Two joints of a palletizing robot each carry a block that ends their travel: a rubbery buffer on either flank runs into a fixed anvil.

Interfaces, measured from the joint's axis along the block's centre line:
- flat seat with two hardened 16 mm dowels, 26 mm apart at 172 mm, standing out 25 mm
- two M10 threads, 40 mm apart at 194 mm
- buffers 48 x 48 mm, each held by one M6 screw; their backs lie on radial lines 11° to each side, centred 184 mm out along these lines and 24 mm above the seat
- on the second joint everything sits 12 mm nearer the axis; the block is the same

A blow reaches 145 kN on one buffer. The block must go on and off by hand, and show the joint's zero position by a mark that can be read against the turret. Dry hall, 400 a year.

The flanks follow from the anvils: a wedge with sides at 11°, from 157 to 208 mm on the centre line, and 48 mm thick to match the buffers' width. I mill it from C45 flat bar.

The dowels take the blow, because screws in clearance holes would slip first. The force passes beside the dowels' middle, so it also tries to turn the block. The harder loaded dowel gets about 120 kN, which is 600 MPa in shear for the hardened pin and 120,000 / (16 x 25) = 300 MPa on average on the hole's wall. The holes are reamed to 16.03 mm, so that the block slides over both pins by hand. They are blind, so the pins can't work out.

The M10 heads are sunk, with 38 mm of steel under them, and hold the block down against tilting. Each flank has one M6 thread, 9 mm deep. A V-groove 0.6 mm deep along the centre line of the outer face is the zero mark.

CAD program (build123d, mm):

```python
"""Stop block."""

import math
from collections import namedtuple
from build123d import *

DRAFT = 1.2
STOCK = 3  # on machined faces
LEAD_IN = 0.8  # chamfer at seats and shaft ends
EDGE_BREAK, BREAK_DEEP = 0.5, 0.9  # on cut edges that a hand meets; how deep the chamfer mill's tip runs beside them
SLOT_PLAY = 1  # a dowel is free by so much inward, outward and at its end
BLOCK_FROM = 160
BLOCK_TO = 208
BLOCK_HALF_ANGLE = 11
BLOCK_THICK = 48
BLOCK_SCREWS, BLOCK_SCREW_SEAT = [(x, 194) for x in (-20, 20)], 38
BLOCK_DOWEL, BLOCK_DOWEL_LONG, BLOCK_DOWELS = 16, 50, [(x, 172) for x in (-13, 13)]  # hardened; they take the blow in shear
OVERSIZE = 0.03  # of the reamer for a stop block's holes, so that it goes onto both dowels by hand
TICK_DEEP = 0.6
UP = (0, 0, 1)
DOWN = (0, 0, -1)
PITCH = {3: 0.5, 4: 0.7, 5: 0.8, 6: 1, 8: 1.25, 10: 1.5, 12: 1.75, 16: 2, 20: 2.5}
CLEARANCE = {3: 3.4, 4: 4.5, 5: 5.5, 6: 6.6, 8: 9, 10: 11, 12: 13.5, 16: 17.5}


def polar(r, angle, about=(0, 0)):
    return about[0] + r * math.cos(math.radians(angle)), about[1] + r * math.sin(math.radians(angle))


def at_z(z, points):
    return [(x, y, z) for x, y in points]


def outline(*points):
    """A flat face through corners (x, y) or (x, y, radius)."""
    spans = []
    for before, here, after in zip(points[-1:] + points[:-1], points, points[1:] + points[:1]):
        p = Vector(here[:2])
        a, b = (Vector(before[:2]) - p).normalized(), (Vector(after[:2]) - p).normalized()
        radius, half = here[2] if len(here) > 2 else 0, math.radians(a.get_angle(b)) / 2
        back = radius / math.tan(half)
        spans.append((p + a * back, p + (a + b).normalized() * (radius / math.sin(half) - radius) if radius else None, p + b * back))
    edges = []
    for (start, middle, end), following in zip(spans, spans[1:] + spans[:1]):
        if middle is not None:
            edges.append(Edge.make_three_point_arc(start, middle, end))
        edges.append(Edge.make_line(end, following[0]))
    face = Face(Wire(edges))
    return face if face.normal_at().Z > 0 else -face


def oblong(x0, x1, y0, y1, radius=0):
    return outline((x0, y0, radius), (x1, y0, radius), (x1, y1, radius), (x0, y1, radius))


def slab(shape, start, end, edge=0, draft=DRAFT, plane=Plane.XZ):
    """A flat outline drawn from one level to another with draft, its far edge rounded. On Plane.XZ the levels are y, on Plane.XY z, on Plane.YZ x."""
    axis = Vector(*(abs(v) for v in plane.z_dir))
    way = axis * (end - start)
    face = (plane * shape).moved(Location(axis * start))
    face = face if face.normal_at().dot(way) > 0 else -face
    solid = Solid.extrude_taper(face, way, draft) if draft else Solid.extrude(face, way)
    if edge:
        solid = solid.fillet(edge, max(solid.faces(), key=lambda f: f.center().dot(way)).edges())
    return solid


def prism(shape, start, end, plane=Plane.XZ):
    return slab(shape, start, end, 0, 0, plane)


def spun(*points, at=(0, 0, 0)):
    """A section of corners (r, z) or (r, z, radius), turned about z."""
    return Solid.revolve(Plane.XZ * outline(*points), 360, Axis.Z).moved(Location(at))


Facing = namedtuple("Facing", "name places way d hole stock", defaults=(0, STOCK))
Flat = namedtuple("Flat", "name places way length width stock corner", defaults=(STOCK, 10))  # length along x, or along y on a face that looks along x
Seat = namedtuple("Seat", "name places way d depth rough fit", defaults=(0, True))  # rough: the hole that is there before
LeadIn = namedtuple("LeadIn", "name places way d")  # at the far end of a through bore
Drill = namedtuple("Drill", "name places way d depth sink ream", defaults=(0, False))
Counterbore = namedtuple("Counterbore", "name places way d depth")
Tap = namedtuple("Tap", "name places way d depth pitch drilled sink", defaults=(None, None, 0))
Tick = namedtuple("Tick", "name places way length")  # a V-groove along y, which runs out at both ends
Slot = namedtuple("Slot", "name places way d depth along")  # d wide; along: the way in which its dowel is free
Rim = namedtuple("Rim", "name places way d corner length", defaults=(0, 0))  # the broken edge of a round boss, or of a pad with such corners that is d wide and so long along x


def tap_drill(tap):
    """Pitch, core diameter and drilled depth of a tapped hole."""
    pitch = tap.pitch or PITCH[tap.d]
    return pitch, round(tap.d - pitch, 1), tap.drilled or tap.depth + 3 * pitch


def pilot_drill(hole):
    """Diameter and depth as drilled; a reamer follows a drill that is smaller and goes deeper."""
    return round(hole.d - hole.ream * (0.2 if hole.d <= 13 else 0.5), 1), hole.depth + 0.5 * hole.ream


def face_plane(place, way):
    return Plane(place, (0, 1, 0) if abs(way[0]) > 0.99 else Vector(1, 0, 0) - Vector(way) * way[0], way)


def slot_face(r):
    ends = [Edge.make_three_point_arc((way * SLOT_PLAY, -way * r), (way * (SLOT_PLAY + r), 0), (way * SLOT_PLAY, way * r)) for way in (1, -1)]
    return Face(Wire([ends[0], Edge.make_line(ends[0] @ 1, ends[1] @ 0), ends[1], Edge.make_line(ends[1] @ 1, ends[0] @ 0)]))


def slot_angle(slot):
    plane = face_plane(slot.places[0], slot.way)
    return math.degrees(math.atan2(plane.y_dir.dot(Vector(slot.along)), plane.x_dir.dot(Vector(slot.along))))


def rim_corners(rim):
    """For each side of a pad, its angle and the centre of the corner that ends it, with that side turned to +x."""
    x, y = rim.length / 2 - rim.corner, rim.d / 2 - rim.corner
    return list(zip(range(0, 360, 90), ((x, y), (y, x)) * 2))


def cutter(cut):
    """The room that a feature takes, under a face at z = 0."""
    point = lambda d, depth: [(d / 2, -depth), (0, -depth - d / 2 / math.tan(math.radians(59)))]
    if isinstance(cut, Facing):
        return Solid.make_cylinder(cut.d / 2, cut.stock + 1)
    if isinstance(cut, Flat):
        return prism(oblong(-cut.length / 2, cut.length / 2, -cut.width / 2, cut.width / 2, cut.corner), 0, cut.stock + 1, Plane.XY)
    if isinstance(cut, Tick):
        return prism(outline((0, -TICK_DEEP), (2 * TICK_DEEP, TICK_DEEP), (-2 * TICK_DEEP, TICK_DEEP)), -cut.length / 2, cut.length / 2)
    r = cut.d / 2
    if isinstance(cut, Slot):
        shape = lambda more: slot_face(r + more).rotate(Axis.Z, slot_angle(cut))
        return prism(shape(0), -cut.depth, 0, Plane.XY).fuse(slab(shape(LEAD_IN), 0, -2 * LEAD_IN, 0, 45, Plane.XY))
    if isinstance(cut, Rim):
        tip = (cut.corner or r) - EDGE_BREAK + BREAK_DEEP
        vee = Plane.XZ * outline((tip, -BREAK_DEEP), (tip + 2 * BREAK_DEEP, BREAK_DEEP), (tip - 2 * BREAK_DEEP, BREAK_DEEP))
        if not cut.corner:
            return Solid.revolve(vee, 360, Axis.Z)
        quarter = lambda x, y: (Solid.extrude(Pos(x, y) * vee, (0, -2 * y, 0)), Solid.revolve(Pos(x, y) * vee, 90, Axis((x, y, 0), UP)))
        first, *others = [part.rotate(Axis.Z, turn) for turn, centre in rim_corners(cut) for part in quarter(*centre)]
        return first.fuse(*others)
    if isinstance(cut, LeadIn):
        return spun((0, 0), (r + LEAD_IN, 0), (r - LEAD_IN, -2 * LEAD_IN), (0, -2 * LEAD_IN))
    if isinstance(cut, Seat) and cut.fit:
        return spun((0, 0), (r + LEAD_IN, 0), (r, -LEAD_IN), (r, -cut.depth), (0, -cut.depth))
    if isinstance(cut, (Seat, Counterbore)):
        return spun((0, 1), (r, 1), (r, -cut.depth), (0, -cut.depth))
    mouth = [(cut.sink / 2, 1), (cut.sink / 2, 0), (r, r - cut.sink / 2)] if cut.sink else [(r, 1)]
    if isinstance(cut, Drill):
        core, drilled = pilot_drill(cut)
        return spun((0, 1), *mouth, *[(r, -cut.depth), (core / 2, -cut.depth)] * cut.ream, *point(core, drilled))
    _, core, drilled = tap_drill(cut)
    return spun((0, 1), *mouth, (r, -cut.depth), (core / 2, -cut.depth), *point(core, drilled))


def cutters(cut):
    tool = cutter(cut)
    return [tool.moved(face_plane(place, cut.way).location) for place in cut.places]


def machined(blank, cuts):
    """A blank with its holes and mark cut."""
    with BuildPart() as piece:
        add(blank)
        add([tool for cut in cuts for tool in cutters(cut)], mode=Mode.SUBTRACT)
    return piece.part


Block = namedtuple("Block", "shape thick cuts")


def flank(side):
    """Middle and normal of a flank of the stop block, in its own plane."""
    angle = 90 + side * BLOCK_HALF_ANGLE
    return (*polar((BLOCK_FROM + BLOCK_TO) / 2, angle), BLOCK_THICK / 2), (*polar(1, angle + side * 90), 0)


STOP_BLOCK = Block(
    [(*polar(r, 90 + side * BLOCK_HALF_ANGLE), 2) for r, side in ((BLOCK_FROM, 1), (BLOCK_FROM, -1), (BLOCK_TO + 4, -1), (BLOCK_TO + 4, 1))], BLOCK_THICK,
    (
        Drill("screws", at_z(BLOCK_THICK, BLOCK_SCREWS), UP, CLEARANCE[10], BLOCK_THICK + 1),
        Counterbore("screw heads", at_z(BLOCK_THICK, BLOCK_SCREWS), UP, 17, BLOCK_THICK - BLOCK_SCREW_SEAT),
        Drill("dowels", at_z(0, BLOCK_DOWELS), DOWN, BLOCK_DOWEL + OVERSIZE, BLOCK_DOWEL_LONG / 2 + 0.5, 0, True),  # blind, so the dowels are shut in
        Tick("zero mark", [(0, 183, BLOCK_THICK)], UP, 58),
        *[Tap("buffer screw", [flank(side)[0]], flank(side)[1], 6, 9, None, 11) for side in (-1, 1)],
    ),
)
piece = STOP_BLOCK

with BuildPart() as blank:
    with BuildSketch() as shape:
        add(outline(*piece.shape))
    extrude(shape.sketch, piece.thick)

result = machined(blank.part, piece.cuts)
```
